- Job: close a servo motor's stator housing, carry the rear bearing, and house encoder and wiring. Lengths from the motor's flange face; x right, y up from the axis, seen from behind.
- Stator housing: joint at 120, 137.9 across there, corners hollowed behind the motor's flange bolts at ±58.3 / ±58.3; bore 128.5 x 4.5 deep; 1 mm gasket outside 132.4 diameter, squeezed 20%. M5 screws at ±59.1 / ±35.9, washers at 128.
- Bearing 52 x 15 from 120, 540 N radial; O-ring 52 x 2 at 126; 2.9 of washers behind it. Shaft tail 10 diameter, from 135 to 154.
- Winding ends at 119.6, between 79 and 118 diameter; phase leads at radius 52.5, at 0°, 60° and 90°.
- Encoder 44 diameter, arm at 142, three M3 on radius 35 at 30°, 150° and 270°; needs 1 mm of float.
- Two connectors on top, at 161 and x ±17.5: 29 square, seats 68.8 up, M3 on 22.6 square, 5.5 deep.
- M4 at 142 for earth (15.6, 33.5) and clips (42, -24), (-22, -39).
- Cover: rim at 181, M4 at ±40.5 / ±65.5.
- IP54; 10,000 yearly.

Bearing, encoder, connectors and leads all meet here, so I make one die-casting with a wall across it. Ahead of the wall, the bearing hub stands 5 mm forward; behind it lies an open chamber for the encoder.

A380 cast in a die gives the bosses and posts without machining their sides. The spigot and the bearing seat are turned in one chucking, which keeps the bearing in line with the joint. The spigot is 128.46 mm, for 0.04 mm of play. A metal stop of 132 mm diameter leaves 0.8 mm for the gasket.

All three phase leads pass one curved window, 12 mm wide, cored along the die's pull. A 1 mm recess lets the encoder float.

The roof is about 4 mm thick under the connector seats, less than their screw holes need. Ribs inside keep those holes blind, so no water follows the threads.

The model, in build123d:

```python
"""Rear housing."""

from math import copysign, cos, radians, sin, tan
from build123d import *

FLANGE = 140
HALF = FLANGE / 2
SEAM = 120
REAR_END = 181
NOTCH, NOTCH_R, EDGE_R = 45, 14, 3  # hollow corners behind the bolts
SIDE_FLAT, SIDE_DROP = 15, 3.5  # crowned sides
DRAFT = 0.5  # the outside narrows toward the seam
STOCK, CHAMFER, CAST_R = 0.5, 0.5, 0.6
EARTH_TAP, COVER_TAP, ARM_TAP = (4, 3.3, 8, 11), (4, 3.3, 10, 13), (3, 2.5, 7, 9)
BASE_TAP = (3, 2.5, 6.5, 7.5)
TIE_SCREWS = (118.2, 71.8)
REAR_BEARING = (25, 33.6, 52, 15)
REAR_Z = 120
REAR_BACK = REAR_Z + REAR_BEARING[3]
REAR_SEAT = REAR_BEARING[2] + 0.02
CORD_GROOVE = (1.6, 2.6)
REAR_CORD_Z = 126
WAVE_H = 2.4
SHIM_T = 0.5
REAR_FLOOR = REAR_BACK + WAVE_H + SHIM_T
WALL, TOP_WALL, SHIELD_Z, FLOOR_Z = 3.5, 5, 124, 128
REGISTER_SEAT = 128.5
REGISTER_D, REGISTER_BORE, REGISTER_Z = REGISTER_SEAT - 0.04, 122, 116
REAR_HUB_D, REAR_HUB_Z, ENCODER_Z, SHAFT_HOLE = 60, 119, 142, 20
COVER_SCREWS = (81, 131)
COVER_BOSS = 8.5
ROOF_RIB_W, ROOF_RIB_Y = 6, 58.5
WINDOW_R, WINDOW_W = 51, 12  # one window for the three phase leads
POST_D = 9
PE_R = 37
PE_TURN = 65
CLIPS = {"Power": (5.5, 0, 42, -24), "Signal": (2.5, -110, -22, -39)}  # bore, turn, and x and y of the post
PE_AT, POSTS_AT = (PE_R * cos(radians(PE_TURN)), PE_R * sin(radians(PE_TURN))), [clip[2:] for clip in CLIPS.values()]
GASKET_GAP = 0.8
STOP_D = 132
JOINT_Z = SEAM + GASKET_GAP
PHASE_TURNS = (0, 60, 90)  # where the three phase leads come through, in degrees
ARM_R = 35
ARM_TURN = 30
ENCODER_FLOAT = 1  # room under its body, which follows the shaft on the spring arm
PORT_X, PORT_Z, PORT_D, SEAT_Y, SEAT, SEAT_R = 17.5, 161, 14, 68.8, 31, 3.5
BASE_SCREWS = 22.6


def level(z):
    return Plane.XY.offset(z)


def top(y, z):
    """A plane on top of the motor; its own y points at the flange."""
    return Plane((0, y, z), x_dir=(1, 0, 0), z_dir=(0, 1, 0))


def tube(outer, inner, z0, z1):
    with BuildPart() as part:
        with BuildSketch(level(z0)):
            Circle(outer / 2)
            if inner:
                Circle(inner / 2, mode=Mode.SUBTRACT)
        extrude(amount=z1 - z0)
    return part.part


def cone(d, z0, z1, draft, tip_r=0):
    """A cast boss or core, d across at z0, that narrows toward z1."""
    with BuildPart() as part:
        with BuildSketch(Plane.XZ):
            Polygon((0, z0), (d / 2, z0), (d / 2 - abs(z1 - z0) * tan(radians(draft)), z1), (0, z1), align=None)
            if tip_r:
                fillet(vertices().sort_by_distance((d / 2, z1))[0], tip_r)
        revolve()
    return part.part


def drafted(section, z0, z1, draft, tip_r=0):
    """The same for any outline; a core's rounded tip leaves a fillet in the casting."""
    with BuildPart() as part:
        for face in (Pos(Z=z0) * section).faces():
            prism = Solid.extrude(face, (0, 0, z1 - z0))
            add(prism.draft(prism.faces() - prism.faces().filter_by(Plane.XY), level(z0), copysign(draft, z1 - z0)))
        if tip_r:
            fillet(part.edges().filter_by_position(Axis.Z, z1 - 0.1, z1 + 0.1), tip_r)
    return part.part


def bore(d, mouth, floor):
    """A bored seat with its lead-in."""
    with BuildPart() as part:
        with BuildSketch(Plane.XZ):
            Polygon((0, mouth), (d / 2 + CHAMFER, mouth), (d / 2, mouth + copysign(CHAMFER, floor - mouth)), (d / 2, floor),
                    (0, floor), align=None)
        revolve()
    return part.part


def tapped(thread, drill, thread_deep, drill_deep):
    """A blind tapped hole, down from z = 0."""
    with BuildPart() as part:
        with BuildSketch(Plane.XZ):
            Polygon((0, 0), (thread / 2, 0), (thread / 2, -thread_deep), (drill / 2, -thread_deep), (drill / 2, -drill_deep),
                    (0, -drill_deep - drill / 2 / tan(radians(70))), align=None)
        revolve()
    return part.part


def cord_groove(seat, z):
    """The groove for an O-ring in a bearing's seat: diameter, from, to."""
    return seat + 2 * CORD_GROOVE[0], z - CORD_GROOVE[1] / 2, z + CORD_GROOVE[1] / 2


def body_section(inset=0):
    half, notch = HALF - inset, NOTCH - inset
    brow = (half - SIDE_DROP * ((notch - SIDE_FLAT) / (NOTCH - SIDE_FLAT)) ** 2, notch)
    with BuildSketch() as section:
        with BuildLine():
            Polyline(brow, (notch, notch), (notch, half), (0, half), (0, 0), (half, 0), (half, SIDE_FLAT))
            TangentArc((half, SIDE_FLAT), brow, tangent=(0, 1))
        make_face()
        for corner, radius in (((notch, notch), NOTCH_R + inset), ((notch, half), EDGE_R), (brow, EDGE_R)):
            fillet(section.vertices().sort_by_distance(corner)[0], radius)
        mirror(about=Plane.YZ)
        mirror(about=Plane.XZ)
    return section.sketch


def rim_section(z):
    """The body's outline at z."""
    with BuildSketch() as section:
        add(body_section())
        offset(amount=(abs(z - SEAM) - SEAM) * tan(radians(DRAFT)))
    return section.sketch


def chamber_section():
    """The encoder chamber, with four bosses for the cover, and ribs that keep the connectors' screw holes blind."""
    with BuildSketch() as section:
        add(body_section(WALL))
        with Locations((0, HALF)):
            Rectangle(FLANGE, 2 * TOP_WALL, mode=Mode.SUBTRACT)
        with GridLocations(*COVER_SCREWS, 2, 2):
            Circle(COVER_BOSS / 2, mode=Mode.SUBTRACT)
        fillet(section.vertices(Select.LAST), 1.5)
        with Locations((0, HALF)), GridLocations(2 * PORT_X, 0, 2, 1), GridLocations(BASE_SCREWS, 0, 2, 1):
            SlotOverall(2 * (HALF - ROOF_RIB_Y), ROOF_RIB_W, rotation=90, mode=Mode.SUBTRACT)
        fillet(section.vertices(Select.LAST).group_by(Axis.Y)[-1], 1.5)
    return section.sketch


def rear_casting():
    with BuildSketch() as hub:  # bearing hub, lugs for the encoder's arm and the earth screw, and posts for the clips
        Circle(REAR_HUB_D / 2)
        with PolarLocations(ARM_R - 4, 3, ARM_TURN):
            SlotCenterToCenter(8, 7)
        with PolarLocations(PE_R - 5, 1, PE_TURN):
            SlotCenterToCenter(10, POST_D)
        with Locations(*POSTS_AT):
            Circle(POST_D / 2)
    with BuildSketch() as window:
        with BuildLine() as middle:
            CenterArc((0, 0), WINDOW_R, PHASE_TURNS[0], PHASE_TURNS[-1] - PHASE_TURNS[0])
        SlotArc(middle.edge(), WINDOW_W)
    with BuildPart() as part:
        add(drafted(rim_section(REAR_END + STOCK), REAR_END + STOCK, JOINT_Z - STOCK, DRAFT))
        add([cone(REGISTER_SEAT + 3 * STOCK, JOINT_Z, REGISTER_Z - STOCK, 2), cone(STOP_D + 2 * STOCK, JOINT_Z, SEAM - STOCK, 5)])
        add(cone(REGISTER_BORE, REGISTER_Z - STOCK, SHIELD_Z, 3), mode=Mode.SUBTRACT)
        add(cone(REAR_HUB_D, SHIELD_Z, REAR_HUB_Z, 5))
        fillet(part.edges().filter_by(GeomType.CIRCLE).filter_by_position(Axis.Z, SHIELD_Z - 0.1, SHIELD_Z + 0.1), 1)
        add(drafted(chamber_section(), REAR_END + STOCK, FLOOR_Z, 0.7, CAST_R), mode=Mode.SUBTRACT)
        add(drafted(hub.sketch, FLOOR_Z, ENCODER_Z, 1.5))
        fillet(part.edges(Select.LAST).filter_by_position(Axis.Z, FLOOR_Z - 0.1, FLOOR_Z + 0.1), CAST_R)
        add(cone(REAR_BEARING[2] - STOCK, REAR_HUB_Z, REAR_FLOOR - STOCK, 2), mode=Mode.SUBTRACT)
        add(cone(REAR_HUB_D + 3, ENCODER_Z, ENCODER_Z - ENCODER_FLOAT, 10), mode=Mode.SUBTRACT)
        add(cone(SHAFT_HOLE + 1, ENCODER_Z, REAR_BACK, 4), mode=Mode.SUBTRACT)
        add(drafted(window.sketch, FLOOR_Z, SHIELD_Z, 5), mode=Mode.SUBTRACT)
        with GridLocations(*TIE_SCREWS, 2, 2):
            add(cone(6.2, SEAM - STOCK, FLOOR_Z, 2.5), mode=Mode.SUBTRACT)
    return part.part


with BuildPart() as part:
    add(rear_casting())
    split(bisect_by=level(REGISTER_Z))
    split(bisect_by=level(REAR_END), keep=Keep.BOTTOM)
    with BuildSketch(Plane.XZ):  # register, stop and joint face
        Polygon((REGISTER_D / 2 - CHAMFER, REGISTER_Z), (REGISTER_D / 2, REGISTER_Z + CHAMFER), (REGISTER_D / 2, SEAM),
                (STOP_D / 2, SEAM), (STOP_D / 2, JOINT_Z), (FLANGE, JOINT_Z), (FLANGE, REGISTER_Z), align=None)
    revolve(mode=Mode.SUBTRACT)
    d, *ends = cord_groove(REAR_SEAT, REAR_CORD_Z)
    add([bore(REAR_SEAT, REAR_HUB_Z, REAR_FLOOR), tube(d, 0, *ends)], mode=Mode.SUBTRACT)
    with Locations(level(REAR_END)), GridLocations(*COVER_SCREWS, 2, 2):
        add(tapped(*COVER_TAP), mode=Mode.SUBTRACT)
    with Locations(level(ENCODER_Z)):
        with PolarLocations(ARM_R, 3, ARM_TURN):
            add(tapped(*ARM_TAP), mode=Mode.SUBTRACT)
        with Locations(PE_AT, *POSTS_AT):
            add(tapped(*EARTH_TAP), mode=Mode.SUBTRACT)
    with BuildSketch(top(SEAT_Y, PORT_Z)), GridLocations(2 * PORT_X, 0, 2, 1):  # connector seats
        RectangleRounded(SEAT, SEAT, SEAT_R)
    extrude(amount=2, mode=Mode.SUBTRACT)
    with Locations(top(SEAT_Y, PORT_Z)), GridLocations(2 * PORT_X, 0, 2, 1):
        CounterSinkHole(PORT_D / 2, PORT_D / 2 + CHAMFER, 2 * TOP_WALL, 90)
        with GridLocations(BASE_SCREWS, BASE_SCREWS, 2, 2):
            add(tapped(*BASE_TAP), mode=Mode.SUBTRACT)

result = part.part
```
